Three upright crank pins, 20 mm in diameter and on the corners of a triangle with 190.5 mm sides, carry the table of a laboratory shaker round a 25.4 mm circle at up to 400 rpm. The part wanted here joins them: it holds a 6004 ball bearing (20 x 42 x 12 mm) for each pin, lifts off the pins for service once their circlips are removed from above, and bolts under a flat sheet table by six M5 screws, in pairs 90 mm apart and 83 mm from the centre, facing the triangle's sides. It takes 580 N turning with the orbit and about 20 kg of weight, at up to 60 °C; the lower housing that sets the shafts' pitch is cast iron and stands outside the heated chamber, and shaft seals leave 26 mm of height below the table. The series is 400 a year.

Three cranks run freely only if both castings keep the same pitch. From 20 to 60 °C, aluminium would grow about 190.5 x 12×10⁻⁶ x 40 = 0.09 mm more than iron, enough to load the bearings against each other. So this plate is cast iron too, and its three bores are finished in one set-up. The lower housing runs cooler, though. Each 10 °C between the two leaves a difference of 190.5 x 11×10⁻⁶ x 10 = 0.02 mm, and 40 °C would leave 0.08 mm, nearly the 0.09 mm above; an aluminium plate would then leave 190.5 x 23×10⁻⁶ x 40 = 0.18 mm. This needs a warm test.

It is sand-cast with 2° draft: a 12 mm plate, 64 mm bosses and ribs 10 mm wide between them, 24 mm high in all. The flat face goes up against the table.

Each bearing is pressed in from below against a 6 mm floor, so the table's weight rests on iron and the circlip below only retains. A 36 mm hole through that floor gives access to the pin's own circlip. The seats are 41.98 mm with a 1 mm lead-in.

Three recessed holes hold the casting on the mill, with the screw heads below the face.

CAD program (CadQuery, mm):

```python
"""Crank plate, drawn upside down: z = 0 is the flat face that goes up against the table."""

import math
import cadquery as cq

SIDES = (-1, 1)
CLEAR = {2.9: 3.2, 3: 3.4, 3.5: 4, 4: 4.5, 4.2: 4.5, 4.8: 5.5, 5: 5.5, 6: 6.6, 8: 9, 12: 13.5}  # hole for each screw
DRILL_POINT = 0.3  # diameters, at 118 degrees
SHAFT_CIRCLE = 110
SHAFTS = [(SHAFT_CIRCLE * math.cos(math.radians(a)), SHAFT_CIRCLE * math.sin(math.radians(a))) for a in (180, -60, 60)]
RACE = 42
SEAT_D = RACE - 0.02
SEAT_LEAD = 1
SEAT_Z, SEAT_HOLE, BOSS_D, RIB_W, CAST_RIM, CAST_DRAFT, BORE_GROOVE = 6, 36, 64, 10, 46, 2, (44.5, 1.85)
CRANK_PLATE = dict(plate=12, rib=18, high=24, stack=12, tap=5)
JIG_SINK, JIG_HOLES = (14, 4), [(x / 4, y / 4) for x, y in SHAFTS]  # the screws that hold a casting on the mill lie below its face
CAST_HOLES = [
    (
        (SHAFT_CIRCLE / 2 + 28) * math.cos(a) - s * 45 * math.sin(a),
        (SHAFT_CIRCLE / 2 + 28) * math.sin(a) + s * 45 * math.cos(a),
    )
    for a in (0, math.radians(120), math.radians(240))
    for s in SIDES
]


def turned(*corners):
    """A round body about z from its outline of (radius, height)."""
    return cq.Workplane("XZ").polyline(corners).close().revolve(360, (0, 0), (0, 1))


def casting(plate, rib, high, **_):
    """A three-cornered plate with a boss for each shaft and a rib between them."""
    body = cq.Workplane("XY").polyline(SHAFTS).close().offset2D(CAST_RIM).extrude(plate, taper=CAST_DRAFT)
    for a in (0, 120, 240):
        body = body.union(
            cq.Workplane("XY", origin=(0, 0, plate - 1))
            .center(SHAFT_CIRCLE / 2, 0)
            .rect(RIB_W, SHAFT_CIRCLE * math.sqrt(3))
            .extrude(rib - plate + 1, taper=CAST_DRAFT)
            .rotate((0, 0, 0), (0, 0, 1), a)
        )
    boss = cq.Solid.makeCone(BOSS_D / 2, BOSS_D / 2 - high * math.tan(math.radians(CAST_DRAFT)), high)
    for x, y in SHAFTS:
        body = body.union(cq.Workplane(obj=boss.translate(cq.Vector(x, y, 0))))
    return (
        body.edges()
        .filter(lambda e: plate - 0.01 < e.Center().z < rib - 0.01 and e.BoundingBox().zmax < rib + 0.01)
        .fillet(3)
    )


sizes = CRANK_PLATE
high = sizes["high"]
groove_z = SEAT_Z + sizes["stack"]

bore = turned(
    (0, 0),
    (SEAT_HOLE / 2, 0),
    (SEAT_HOLE / 2, SEAT_Z),
    (SEAT_D / 2, SEAT_Z),
    (SEAT_D / 2, groove_z),
    (BORE_GROOVE[0] / 2, groove_z),
    (BORE_GROOVE[0] / 2, groove_z + BORE_GROOVE[1]),
    (SEAT_D / 2, groove_z + BORE_GROOVE[1]),
    (SEAT_D / 2, high - SEAT_LEAD),
    (SEAT_D / 2 + SEAT_LEAD, high),
    (0, high),
)
sink_d, sink_depth = JIG_SINK
sink = turned((0, 0), (sink_d / 2, 0), (sink_d / 2, sink_depth), (0, sink_depth + DRILL_POINT * sink_d))

body = casting(**sizes)
for x, y in SHAFTS:
    body = body.cut(bore.translate((x, y, 0)))
body = body.cut(cq.Workplane("XY").pushPoints(CAST_HOLES).circle(sizes["tap"] / 2).extrude(sizes["plate"]))
body = body.cut(cq.Workplane("XY").pushPoints(JIG_HOLES).circle(CLEAR[6] / 2).extrude(sizes["plate"]))
for x, y in JIG_HOLES:
    body = body.cut(sink.translate((x, y, 0)))

result = body
```
